Dirty water sucked into a scrubber's waste tank brings hair, grit and wrappers with it. We want a catcher that a cleaner lifts out by hand and rinses every day. It hangs in the tank's mouth, 102 mm from front to rear and 268 mm wide, with 12 mm corner radii. Taking the tank's top face and the mouth's centre as datum, the inlet pipe points forward, 112 mm left of centre and 60 mm down, and ends 3 mm behind the mouth's rear edge. It is 32 mm outside. The lid's seal begins 5 mm outside the mouth's edge, and water is allowed up to 87 mm below the top. Expect detergent and the odd drop on the floor; 1,000 a year.

Daily handling asks for smooth walls and no loose parts, so it is a single ABS moulding with 2 mm walls. They taper by 3 mm a side, which frees it from the mould and lets it nest into the mouth easily.

It is 100 by 85 mm at the top and fills only the left part of the mouth, under the inlet. A 2 mm rim, 5.5 mm wide, rests on the tank along three sides and stops 0.5 mm short of the lid's seal. The water enters through a 32 mm hole drilled in the rear wall on the pipe's axis, 112 mm left and 60 mm down, which takes in the whole pipe and leaves the left wall uncut. Set 6 mm nearer the middle, even a 36 mm hole would miss part of it: 16 + 6 - 18 = 4 mm of the pipe's end would face solid wall, so some of the water would strike the basket's outside and take its dirt into the tank uncaught.

Twenty slots in the floor, 28 by 3.5 mm, let water through: about 1,900 mm² in all, more than twice the pipe's section. The floor lies 110 mm down, so 110 - 2 - 60 - 16 = 32 mm of depth is left for dirt below the inlet hole. The price is that the bottom 23 mm stand in water when the tank is full.

CAD program (build123d, mm):

```python
"""Basket. X points forward, Y left, Z up; the tank's top face lies at Z = 717.4, the mouth's centre at X = 15, Y = 0."""

import math
from functools import cache
from build123d import *

FORE = (1, 0, 0)
AFT = (-1, 0, 0)
UP = (0, 0, 1)
ROTO_WALL = 5
SHELL_TOP = 724
SHELL_UNDER = SHELL_TOP - ROTO_WALL
TOP_GASKET_T = 2
WASTE_TOP = SHELL_UNDER - 0.8 * TOP_GASKET_T
BASKET_PLAN, BASKET_DEPTH = [(-35, 48, 12), (65, 48, 12), (65, 133, 12), (-35, 133, 12)], 110
INLET_Y = 112
INLET_Z = 657


def outline(corners, inset=0.0):
    """A sketch through anticlockwise corners, rounded by their radii and moved inward by inset."""
    edges, ends = [], []
    for a, b, c in zip([corners[-1], *corners], corners, [*corners[1:], corners[0]]):
        at = Vector(*b[:2])
        come, go = (at - Vector(*a[:2])).normalized(), (Vector(*c[:2]) - at).normalized()
        turn = math.atan2(come.cross(go).Z, come.dot(go))
        inward = Vector(0, 0, 1).cross(come + go).normalized()
        at += inward * (inset / math.cos(turn / 2))
        r = max(b[2] - math.copysign(1, turn) * inset, 0.4) if b[2:] and b[2] else 0
        reach, bulge = r * math.tan(abs(turn) / 2), r * (1 / math.cos(turn / 2) - 1)
        ends.append((at - come * reach, at + inward * math.copysign(bulge, turn), at + go * reach))
    for this, following in zip(ends, [*ends[1:], ends[0]]):
        if (this[0] - this[2]).length > 1e-6:
            edges.append(Edge.make_three_point_arc(*this))
        if (this[2] - following[0]).length > 1e-6:
            edges.append(Edge.make_line(this[2], following[0]))
    return Face(Wire(edges))


def plan(corners, z0, z1, inset=0.0, mode=Mode.ADD):
    """Extrudes an outline in X and Y from z0 to z1."""
    extrude(Plane.XY.offset(z0) * outline(corners, inset), amount=z1 - z0, dir=UP, mode=mode)


def tapered(corners, rows, on=Plane.XY, mode=Mode.ADD, ruled=True):
    """Lofts an outline through rows of (height over the plane, inset)."""
    loft([on.offset(height) * outline(corners, inset) for height, inset in rows], ruled=ruled, mode=mode)


def seat(at, out):
    """Where a screw's head or a fitting bears; its Z looks out of the work, its X lies level."""
    level = Vector(UP).cross(Vector(out))
    return Plane(at, level if level.length > 1e-6 else FORE, out).location


def drill(seats, d, depth, start=-1.0):
    """Holes that begin start under each seat and end depth under it."""
    with Locations(*(at * Pos(0, 0, -(start + depth) / 2) for at in seats)):
        Cylinder(d / 2, depth - start, mode=Mode.SUBTRACT)


def hollow(skin, wall):
    """A thin-walled piece: its skin less the same skin a wall further in."""
    add(skin(0))
    add(skin(wall), mode=Mode.SUBTRACT)


def on_end(spots, x, out):
    return [seat((x, y, z), out) for y, z in spots]


@cache
def basket_skin(w=0):
    with BuildPart() as basket:
        tapered(BASKET_PLAN, [(WASTE_TOP - BASKET_DEPTH + w, 3 + w), (WASTE_TOP + 2 + w, w)])
        fillet(basket.edges().group_by(Axis.Z)[0], 3 - w)
        if not w:
            plan(BASKET_PLAN, WASTE_TOP, WASTE_TOP + 2, -5.5)
            fillet(basket.faces().filter_by(Plane.XY).sort_by(Axis.Z)[1].inner_wires()[0].edges(), 1)
    return basket.part


floor = WASTE_TOP - BASKET_DEPTH
with BuildPart() as basket:
    hollow(basket_skin, 2)
    with BuildSketch(Plane.XY.offset(floor)):
        with Locations((15, 90.5)):
            with GridLocations(8, 34, 10, 2):
                SlotOverall(28, 3.5, rotation=90)
    extrude(amount=2, mode=Mode.SUBTRACT)
    drill(on_end([(INLET_Y, INLET_Z)], BASKET_PLAN[0][0], AFT), 32, 8)  # on the inlet pipe's axis, and as wide as the pipe

result = basket.part
```
